We need the shaft of a vibration motor, 3,000 a year. All positions are from mid-length, and both ends are alike unless stated.

- Rotor stack: bore 26, from -24 to 24, pressed on from one end. Beyond it the cage's end rings have a bore of 31 and are 9 long.
- Bearings: 6204, bore 20, inner faces at 48.5, outer rings fixed. Allow about 0.3 of total end play for heat.
- Shield hole: 22, ending at 66.5.
- Unbalance discs: fourteen, each 4 thick, from 69 outward. Their bore is 16 with two flats 14 apart, and both ends must point the same way.
- Beyond them: a washer of 17 bore, 3 thick; an M12 washer, 2.5; a lock washer, 1; and an M12 x 1.5 nut, 6 high.
- Cover: inside face at 140.3.

Each disc stack pulls with 1.4 kN, centred at 97. The pull turns with the shaft at 2,960 rpm.

Because the pull turns with the shaft, it bends it steadily one way. The worst place is the start of the disc seat: 1,400 N x 28 mm / 380 mm³ = 103 MPa. C45 steel carries that easily. The shaft is turned from bar, its flats are milled and its journals ground.

The load stands still on the inner rings, so the journals are 19.99 and slide. Shoulders at 48.35 leave the 0.3 of end play. The rotor seat is 26.08 and knurled, for a press fit. A collar of 29 diameter, 5 long, stops the stack and fits inside the end ring.

The disc seats are 15.75 with flats 13.75 apart, in line at both ends, so the discs slide on by hand. Each seat ends at 124.5, half a millimetre inside the last disc. A cone then runs down to the thread under the wide washer, so the nut clamps discs and not the shaft. The tip at 138.5 stands 1 past the nut.

The part in CadQuery (millimetres):

```python
"""Shaft."""

import cadquery as cq

FACE_X = 52.5
SPIGOT_H = 4
BEARING_BORE = 20
JOURNAL_D = BEARING_BORE - 0.01  # g6: the load stands still on the inner ring, which slides within the end play
BEARING_X = FACE_X - SPIGOT_H
LAM_T, LAMS = 0.5, 96
STACK_X = LAMS * LAM_T / 2
ROTOR_BORE = 26
END_PLAY = 0.3
ROTOR_SEAT_D, SHOULDER_D = ROTOR_BORE + 0.08, ROTOR_BORE - 0.2  # the seat is knurled
COLLAR_D, COLLAR_W = 29, 5  # stops the rotor stack
SHOULDER_X, DISC_X, TIP_X = BEARING_X - END_PLAY / 2, 69, 138.5
DISCS = 14
DISC_T = 4
DISC_BORE, DISC_FLATS, DISC_PLAY = 16, 14, 0.25  # a disc goes on either way round
NUT_X = DISC_X + DISCS * DISC_T
THREAD_D, LEAD_X = 12, NUT_X - 0.5
THREAD_X = LEAD_X + (DISC_BORE - DISC_PLAY - THREAD_D) / 2  # a cone leads the discs on, and ends inside the wide washer, 1.6 short of the M12 washer
CHAMFER, TIP_CHAMFER, UNDERCUT_W, UNDERCUT_H = 0.5, 1, 2, 0.3


def shaft_profile(stock=0):
    """Radius and z from one tip to the middle, with grinding stock on the journal."""
    tip, disc, journal, rotor = THREAD_D / 2, (DISC_BORE - DISC_PLAY) / 2, JOURNAL_D / 2 + stock, ROTOR_SEAT_D / 2
    return [(tip - TIP_CHAMFER, TIP_X), (tip, TIP_X - TIP_CHAMFER), (tip, THREAD_X), (disc, LEAD_X), (disc, DISC_X),
            (JOURNAL_D / 2 - CHAMFER, DISC_X), (journal, DISC_X - CHAMFER - stock), (journal, SHOULDER_X),
            (SHOULDER_D / 2, SHOULDER_X), (SHOULDER_D / 2, STACK_X + 2), (rotor, STACK_X), (rotor, 0)]


def undercut(diameter, z, width):
    """Ring that cuts UNDERCUT_H deep into a diameter, from z along the shaft."""
    radius = diameter / 2 - UNDERCUT_H
    return cq.Workplane("XY", origin=(0, 0, z)).circle(radius + 1).circle(radius).extrude(width)


flats = (
    cq.Workplane("XY", origin=(0, 0, DISC_X))
    .pushPoints([(side * (DISC_FLATS - DISC_PLAY + DISC_BORE) / 2, 0) for side in (-1, 1)])
    .rect(DISC_BORE, 2 * DISC_BORE)
    .extrude(THREAD_X - DISC_X)
)
collar = cq.Workplane("XY", origin=(0, 0, STACK_X)).circle(COLLAR_D / 2).extrude(COLLAR_W)

shaft = (
    cq.Workplane("XZ")
    .polyline([(0, 0), *reversed(shaft_profile()), (0, TIP_X)])
    .close()
    .revolve(360, (0, 0, 0), (0, 1, 0))
    .cut(undercut(JOURNAL_D, SHOULDER_X, UNDERCUT_W))
    .cut(flats)
    .mirror("XY", union=True)
    .union(collar)
    .cut(undercut(ROTOR_SEAT_D, STACK_X, -UNDERCUT_W))
)

result = shaft
```
